Six power transistors sit under the circuit board of a sealed robot joint, with no air flow. Their heat has to reach the aluminium carrier in front of the board, and the same part should support the board there.

The datum is the carrier's rear face; angles are from the middle of the transistor row, radii from the joint's axis. The board's underside lies at 15 mm. The transistors are 3.3 mm square and 1 mm high, at radius 18.7 mm and 7.25, 21.75 and 36.25° to either side. A soft thermal pad, 1 mm thick, goes against them and should be squeezed to 0.8 mm.

The carrier has two M2.5 threads at radius 18.7 mm, 55° to either side; their screws come through the board. An encoder ring of radius 15 mm spins inside, and posts stand outside radius 25 mm. Build rate: 4,500 a year.

Heat should take the shortest, widest way, so the part is a solid arc of 6061-T6 that follows the transistor row at radius 18.7 mm and ends at the two screws.

It is 6 mm wide. That covers the 3.3 mm transistors and still clears the spinning encoder ring by 0.7 mm.

Its height comes from the stack: 15 - 1 - 0.8 = 13.2 mm, which squeezes the pad by a fifth. At both ends a 5.5 mm boss rises to the full 15 mm and carries the board, so the screws clamp the board onto solid metal and the pad's squeeze doesn't depend on how hard they are tightened. Each boss has a 2.9 mm hole.

Under the transistors the metal adds about 0.0132 / (167 × 0.00016) = 0.5 K/W. The pad, at 3 W/mK, adds about 4, so a better metal would gain little. The part is milled from flat bar, with both heights cut in one clamping.

The model, in build123d:

```python
"""Small heat bridge."""

import math
from types import SimpleNamespace
from build123d import *

STANDOFF = 15
HOLDER_POST = 10
CAP_POST = 30
BOARD = 1.6
READER, READER_GAP, CODE_RING = (5, 5, 0.9), 0.4, 1.5
RING_TRAVEL = 0.8  # each ring's hub slides this far either way to set the gap; the parts between ring and reader stray 0.7 at most
POLE, TRACKS = 1.28, 3.6  # iC-MU: pole width on the master track, and the step from there to the nonius track
CLUTCH_WASHER = 1
GAP_PAD_SET = 0.8
GUARD_GRIP = 2.5
GUARD_COLLAR = 2
MOTOR_PLUG_HEIGHT = 10
CLEARANCE = {2.5: 2.9, 3: 3.4, 4: 4.5}


def module(**sizes):
    """A joint module's sizes. Z runs along its axis toward the output, X along the side port; *_r are radii."""
    m = SimpleNamespace(**sizes)
    m.face = m.seam + m.recess
    m.floor = m.port_rim - m.recess
    m.rim_back = m.face - m.rim_thickness
    m.ring_from = m.nose - 1.5
    m.spline_back = m.gear_face - m.spline_width
    m.gear_back = m.gear_face - m.gear_length
    m.race_front = m.spline_back - 1
    m.cam_front = m.gear_face - 0.3
    m.cam_back = m.cam_front - m.cam_length
    m.key_at = m.cam_front - m.cam_length / 2
    m.shaft_front = m.gear_face + 2.7
    m.hub_back = m.gear_face + 3.5
    m.shoulder = m.gear_back - m.front_plate
    m.web_back = m.shoulder - m.web
    m.stack_back = m.stack_front - m.stack
    m.star_front = m.collar_face - m.lining
    m.star_back = m.star_front - m.star
    m.washer_front = m.star_back - m.lining
    m.spring_front = m.washer_front - CLUTCH_WASHER
    m.clip_back = m.spring_front - m.spring_height - m.star_clip[1]
    m.shroud_front = m.collar_face + 0.5
    m.star_seat_r = m.star_clip[0] / 2
    m.rear_bearing = m.bearing_front - m.bearing[2]
    m.seat_floor = m.rear_bearing - m.wave - m.shim[2]
    m.board_under = m.carrier_back - STANDOFF
    m.board_top = m.board_under - BOARD
    m.holder = m.board_top - HOLDER_POST
    m.cap_boss = m.carrier_back - CAP_POST
    m.motor_ring = m.board_under + READER[2] + READER_GAP
    m.shaft_back = m.motor_ring + RING_TRAVEL
    m.output_ring = m.board_top - READER[2] - READER_GAP
    m.reader_r = round(4 * (m.pole_pairs * POLE / math.pi - TRACKS / 2)) / 4  # midway between the tracks, on the board's grid
    m.stub_r = m.tube_bearing[0] / 2
    m.motor_hub = SimpleNamespace(bore_r=m.bearing[0] / 2 - 1.5, length=9, flat=7.8, screw_angles=(0,))
    m.output_hub = SimpleNamespace(bore_r=m.stub_r, length=6, flat=4, screw_angles=(0, 90))
    m.tube_back = m.output_ring - CODE_RING - m.output_hub.flat
    m.tube_front = m.face + GUARD_GRIP
    m.liner_back = m.holder + GUARD_COLLAR - GUARD_GRIP + RING_TRAVEL
    m.seal_back = m.shaft_front - m.tube_seal[2] - 0.3
    m.fet_angles = [m.stage + (k - 2.5) * m.fet_step for k in range(6)]
    m.bridge_angles = (m.stage - m.bridge_span, m.stage + m.bridge_span)
    m.motor_plug = ((m.lead + 4, 3 * m.lead_pitch + 1, MOTOR_PLUG_HEIGHT), m.lead_pitch, 3)
    m.output_angles = [360 * k / m.output_pairs + side * m.output_spread + 180 / m.output_pairs
                       for k in range(m.output_pairs) for side in (-1, 1)]
    return m


SMALL = module(
    name="Small", screw=3,
    # skin
    barrel_r=38, port_r=37.5, port_rim=48.5, front=44, nose=50, seam=54, blend=2.5, step_apex=24, step_end=41,
    rim=-32.8, skirt=1.3, bead_r=39.8, bead_width=6.5, cap_face=-61, cap_r=37.3, cap_edge=3, cap_wall=2,
    post_r=28.5, post_angles=(60, 180, 300), post_stud=6,
    # coupling
    recess=6, pilot_r=35.5, land_r=36.2, rim_thickness=7, neck_r=26.5, bolt_r=31, bolt_length=12, keyhole=6.8, twist=11,
    bolt_angles=(30, 60, 90, 120, 150, 210, 240, 270, 300, 330),
    rib=1.6, rib_rings=(11, 26), window=(-20, 6.5, 13), face_o_ring=51,
    # reducer with its crossed roller bearing
    ratio=101, rated=13.5, peak=34, speed=180, gear_face=49, gear_length=23.5, gear_r=35, pitch_r=17.8, spline_r=25, spline_width=6,
    relief_r=18.2, brim=2.4, race_r=26.5, roller=2.2, gear_bolt_r=32, gear_bolts=8, gear_screw=25, o_rings=(55, 37),
    output_r=22, output_pairs=3, output_spread=12, output_screw=20, cam_r=7.5, cam_length=13, key=(3, 10, 1.8), cam_clip=(15, 1, 14.3),
    # motor, shaft and carriers
    front_plate=4, web=5, stator_r=25, stack=14, stack_front=12, winding=4, stator_rim=1.6, gap_r=17.5, rotor_r=13, collar_r=14.5,
    sleeve_bore_r=24.25, sleeve_r=27, sleeve_end=-18, shell_r=34.3, bearing=(17, 26, 5), bearing_front=-16, seal=(17, 23, 3),
    wave_strip=0.35, wave=0.5, wave_free=1.2, shim=(19, 26, 0.9),
    carrier_r=33, carrier_back=-24, carrier_bolt_r=29, carrier_angles=(40, 140, 220, 320), carrier_screw=12,
    # brake and its clutch
    collar_face=-9.5, lining=0.5, star=1, star_r=19.7, star_hub_r=14.5, star_arm=(6, 2.5, 2), star_clip=(20, 1.2, 19),
    washer_r=16, washer_flat=8.8, spring=(31.7, 20.4, 0.3), spring_height=0.55, spring_free=0.9,
    pin_at=(18, 90), pin=3, tail=2, stroke=3, solenoid=10, solenoid_thread=6, shroud=(21.1, 22.2),
    # encoders and wire tube
    pole_pairs=32, code_r=15, reader_angles=(0, 90), tube_r=4, tube_bore_r=2.5, tube_bearing=(7, 11, 3), tube_seal=(8, 12, 3),
    hub_r=12.5, hub=3, hub_bolt_r=8.7, hub_screw=6, setting_angle=145,
    # board with its power stage and heat bridge
    board_screw=2.5, mount_r=18.7, standoff_angles=(58, 121), dowel_angles=(167, 338),
    stage=240, fet=(3.3, 3.3, 1), fet_step=14.5, bridge=6, bridge_span=55,
    # wires, terminals and sockets
    way_r=31.5, way=(27.5, 16), wire=1.6, lanes=((0.4, 0.8), (-1, 0.6)), lead=1.4, lead_pitch=3.5, leg=1.2, motor_plug_r=24, sensor_plug_r=29,
    terminal=(7.6, 7, 9), terminal_pitch=3.5, terminal_entry=3, terminal_leg=1.2, terminals=((21.5, 0), (27, 28)), outlet=None,
    can_sockets=((27.5, -30), (28, 199)), brake_socket_r=27.5,
)
DOWN = (Align.CENTER, Align.CENTER, Align.MAX)
FLIP = Rot(180, 0, 0)


def spot(radius, angle, z, back=False):
    """A place round the axis, X outward; Z looks forward, or backward."""
    return Rot(0, 0, angle) * Pos(radius, 0, z) * (FLIP if back else Location())


def circle_of(radius, angles, z, back=False):
    return [spot(radius, angle, z, back) for angle in angles]


def drilled(places, d, depth):
    with Locations(*places):
        Cylinder(d / 2, depth, align=DOWN, mode=Mode.SUBTRACT)


def bridge_outline(m):
    with BuildSketch() as outline:
        with BuildLine(mode=Mode.PRIVATE):
            path = CenterArc((0, 0), m.mount_r, -m.bridge_span, 2 * m.bridge_span)
        SlotArc(path, m.bridge)
    return outline.sketch


def bridge_deck(m):
    return STANDOFF - m.fet[2] - GAP_PAD_SET


def bridge_bosses(m):
    """Their radius, and the places of their tops."""
    return m.board_screw + 0.25, circle_of(m.mount_r, (-m.bridge_span, m.bridge_span), STANDOFF)


m = SMALL

boss_r, tops = bridge_bosses(m)
with BuildPart() as bridge:
    extrude(bridge_outline(m), bridge_deck(m), dir=(0, 0, 1))
    with Locations(*tops):
        Cylinder(boss_r, STANDOFF, align=DOWN)
    drilled(tops, CLEARANCE[m.board_screw], STANDOFF)

result = bridge.part
```
